A conveyor's electrical box has thin walls and a door with a soft seal. The seal needs a flat face to press on, all round the mouth.

Measure from the middle of the box's outer width and height:

- The box is 324 mm wide and 320 mm high outside, with 2 mm walls. The new part is welded inside the mouth, flush with the walls' front edges.
- The door covers the full width, from the bottom edge up to y = 142. A fixed strip covers the mouth above it.
- The seal is 12 mm wide and runs 6 mm inside the door's outer edges. The door squeezes it by 2 mm.
- Fitters put the electrical units in through the mouth. The largest is 70 × 130 mm and 100 mm deep.
- Card dust must stay out.
- 120 a year.

The walls' 2 mm edges are too narrow for a seal, so a flat frame fills the mouth. It is cut from 2 mm DC01, the same thickness as the walls it is welded to. Its outside is 320 × 316 mm, the box's inner size.

The seal lies 6 to 18 mm inside the door's edge. At the sides and bottom the frame reaches 22 mm in from the box's outside, which leaves 4 mm beyond the seal for play in the hinges. At the top the door ends 18 mm lower than the box, so the frame is 38 mm wide there and also closes the space behind the fixed strip.

The opening is 280 × 258 mm with 8 mm corner radii, large enough for every unit and both hands. Cutting the frame from one sheet keeps the sealing face free of joints, which four welded strips would not.

CAD program (FreeCAD, mm):

```python
"""Box frame. Lies flush in the box's mouth, where the door's seal bears on it."""

import FreeCAD as App
import Part
from FreeCAD import Vector

SWITCH_BOX = (324, 320, 152)
BOX_T = 2
BOX_DOOR_H = 302
BOX_FRAME = 20

w, h, _ = SWITCH_BOX
frame_w, frame_h = w - 2 * BOX_T, h - 2 * BOX_T
frame = Part.makeBox(frame_w, frame_h, BOX_T, Vector(-frame_w / 2, -frame_h / 2, -BOX_T))

open_w, open_h = w - 2 * (BOX_T + BOX_FRAME), BOX_DOOR_H - 2 * (BOX_T + BOX_FRAME)
open_y = (BOX_DOOR_H - h) / 2
opening = Part.makeBox(open_w, open_h, BOX_T, Vector(-open_w / 2, open_y - open_h / 2, -BOX_T))
corners = [e for e in opening.Edges if e.BoundBox.ZLength > BOX_T / 2]
opening = opening.makeFillet(8, corners)

result = frame.cut(opening)
Part.show(result)
```
